- Holds five hot inductors outside an inverter's sealed case, in its air duct, so that their heat goes to the moving air.
- Datum: x from the middle, heights from the lower edge of the unit's wiring cover, depths from the case's back, in mm.
- Each inductor is 57 wide, 85 high and 50 deep. It sits in a plastic cradle with a floor of 1.2, whose underside has a moulding stub in its middle, up to 0.8 high. Resin is poured round it. The coils need 3 to any metal beside them.
- Leads enter the case through windows 50 x 26 in its flat back, at x 0, ±69 and ±138, height 605. The joint with the back must be IP65.
- Duct room: x ±189.5, heights 508 to 654, depth 112, but only 92 at two lips that cross its rear wall at heights 545 and 596. Air rises through it and must get past.
- Full, it weighs about 8 kg, an estimate; knocks reach 10 g.
- 60,000 a year.

Five pockets, outside ribs and screw bosses in one tight shell call for a casting, and 60,000 a year pay for the die. A380 aluminium fills thin walls and conducts heat well.

The pockets are 66 x 92 at the mouth, 69 apart to match the windows. With 1.5° of draft they are 63 wide at the floor, which leaves the coils 3 a side. They are 57 deep: 1.2 of cradle, 50 of inductor and 5.8 above, so that resin can cover the coils. A dimple in each floor takes the cradle's stub.

Thirty ribs, 24 high and 86 long, stand on the back and run upright, along the air. They add 30 × 2 × 0.024 × 0.086 = 0.12 m². The box is 84 deep in all, so 28 of the duct stays open behind it, but only 8 at the two lips. There the air also needs the gaps between the ribs, which are 24 deep.

A 10 g knock pulls with 8 × 98.1 = 785 N, or 49 N on each of 16 M4 screws. Their holes go 9.9 deep and the flange is only 5, so bosses 13 high back them. They lie inside the seal groove, which is 2.4 deep for a 3 mm ring.

The part in build123d (millimetres):

```python
"""Inductor box. The origin is the middle of its mouth, at height 575 on the case's back; y points up and z into the duct."""

import math
from functools import cache
from typing import NamedTuple
from build123d import *

class Zone(NamedTuple):
    """A rectangle seen from the front: x from the middle, heights from the wiring cover's lower edge."""
    left: float
    right: float
    low: float
    high: float

    @property
    def size(self):
        return self.right - self.left, self.high - self.low

    @property
    def middle(self):
        return (self.left + self.right) / 2, (self.low + self.high) / 2

    @property
    def corners(self):
        return grid((self.left, self.right), (self.low, self.high))

    def grown(self, by):
        return Zone(self.left - by, self.right + by, self.low - by, self.high + by)

    def holds(self, spots):
        return [(x, h) for x, h in spots if self.left < x < self.right and self.low < h < self.high]

    def local(self, spots):
        """The spots as measured from this zone's middle."""
        return [(spot[0] - self.middle[0], spot[1] - self.middle[1]) for spot in spots]


def grid(xs, heights):
    return [(x, h) for h in heights for x in xs]


def row(middle, pitch, count):
    return [middle + pitch * (k - (count - 1) / 2) for k in range(count)]


def pair(half):
    return -half, half


PITCH = {3: 0.5, 4: 0.7, 5: 0.8, 6: 1, 8: 1.25, 10: 1.5}
SEAL_R = 8
GROOVE_W = 4.5
GROOVE_DEEP = 2.4
TAP_DEEP = 7.5
BOX, BOX_FLANGE_T, BOX_R, BOX_WALL, BOX_DRAFT = Zone(-188, 188, 510, 640), 5, 12, 3, 1.5
POCKET_SIZE, POCKET_DEEP, POCKET_R = (66, 92), 57, 4
INDUCTORS = grid(row(0, POCKET_SIZE[0] + BOX_WALL, 5), [BOX.middle[1]])
BOX_SEAL = BOX.grown(-4.5)
BOX_SIDE_SCREWS, BOX_END_SCREWS = grid(row(0, 66, 6), row(BOX.middle[1], 106, 2)), grid(pair(177), row(BOX.middle[1], 35, 2))
BOX_SCREWS, BOX_BOSS = BOX_SIDE_SCREWS + BOX_END_SCREWS, (10, 13)
RIB_SIZE, RIB_HIGH, RIB_PITCH, RIB_COUNT, CAST_R = (3.4, 86), 24, 11.5, 30, 1
GATE_WELL_D, GATE_WELL_DEEP, GATE_WELL_SLOPE = 6, 0.8, 45  # a dimple in each pocket's floor takes the vestige of the cradle's gate


def band(zone, r, wide):
    """A closed strip along the zone's outline, about the zone's middle."""
    with BuildSketch() as strip:
        RectangleRounded(*zone.grown(wide / 2).size, r + wide / 2)
        RectangleRounded(*zone.grown(-wide / 2).size, r - wide / 2, mode=Mode.SUBTRACT)
    return strip.sketch


def turned(*points):
    """A solid of revolution about z, from its half section (radius, z)."""
    with BuildPart() as solid:
        with BuildSketch(Plane.XZ):
            Polygon(*points, align=None)
        revolve(axis=Axis.Z)
    return solid.part


@cache
def tapped(d, deep=TAP_DEEP):
    """A blind tapped hole below z = 0, with the tap drill's run-out and point."""
    core, drilled = (d - PITCH[d]) / 2, deep + 2 * PITCH[d]
    return turned((0, 0), (d / 2, 0), (d / 2, -deep), (core, -deep), (core, -drilled), (0, -drilled - core * math.tan(math.radians(31))))


def plus(size, more):
    return tuple(side + more for side in size)


@cache
def pocket():
    with BuildPart() as room:
        with BuildSketch():
            RectangleRounded(*POCKET_SIZE, POCKET_R)
        extrude(amount=POCKET_DEEP, taper=BOX_DRAFT)
        fillet(room.edges().group_by(Axis.Z)[-1], BOX_WALL / 2)
    return room.part


def box_casting():
    """The box before its seal groove and threads are cut; its mouth is z = 0."""
    pockets, room = BOX.local(INDUCTORS), pocket()
    tub = plus((2 * pockets[-1][0] + POCKET_SIZE[0], POCKET_SIZE[1]), 2 * BOX_WALL)
    sides, ends = BOX.local(BOX_SIDE_SCREWS), BOX.local(BOX_END_SCREWS)
    with BuildPart() as casting:
        with BuildSketch():
            RectangleRounded(*BOX.size, BOX_R)
        extrude(amount=BOX_FLANGE_T, taper=2 * BOX_DRAFT)
        with BuildSketch():
            RectangleRounded(*tub, POCKET_R + BOX_WALL)
        extrude(amount=POCKET_DEEP + BOX_WALL, taper=BOX_DRAFT)
        fillet(casting.edges().group_by(Axis.Z)[-1], BOX_WALL)
        with BuildSketch():
            with Locations([(x, 0) for x, y in sides if y > 0]):
                SlotCenterToCenter(2 * sides[-1][1], BOX_BOSS[0], rotation=90)
            with Locations([(0, y) for x, y in ends if x > 0]):
                SlotCenterToCenter(2 * ends[-1][0], BOX_BOSS[0])
        extrude(amount=BOX_BOSS[1], taper=2 * BOX_DRAFT)
        with BuildSketch(Plane.XY.offset(POCKET_DEEP + BOX_WALL)):
            with GridLocations(RIB_PITCH, 0, RIB_COUNT, 1):
                SlotOverall(RIB_SIZE[1], RIB_SIZE[0], rotation=90)
        extrude(amount=RIB_HIGH, taper=BOX_DRAFT)
        for z in (POCKET_DEEP + BOX_WALL, BOX_FLANGE_T):  # the roots of the ribs, and of tub and bosses
            floor = casting.faces().filter_by(Plane.XY).filter_by_position(Axis.Z, z - 0.1, z + 0.1)[0]
            fillet([edge for root in floor.inner_wires() for edge in root.edges()], CAST_R)
        with Locations(pockets):
            add(room, mode=Mode.SUBTRACT)
        with BuildSketch(Plane.XY.offset(POCKET_DEEP)):
            with Locations(pockets):
                Circle(GATE_WELL_D / 2)
        extrude(amount=GATE_WELL_DEEP, taper=GATE_WELL_SLOPE, mode=Mode.SUBTRACT)
    return casting.part


hole = tapped(4)
with BuildPart() as box:
    add(box_casting())
    extrude(band(BOX_SEAL, SEAL_R, GROOVE_W), amount=GROOVE_DEEP, mode=Mode.SUBTRACT)
    with Locations(BOX.local(BOX_SCREWS)):
        add(hole, rotation=(180, 0, 0), mode=Mode.SUBTRACT)

result = box.part
```
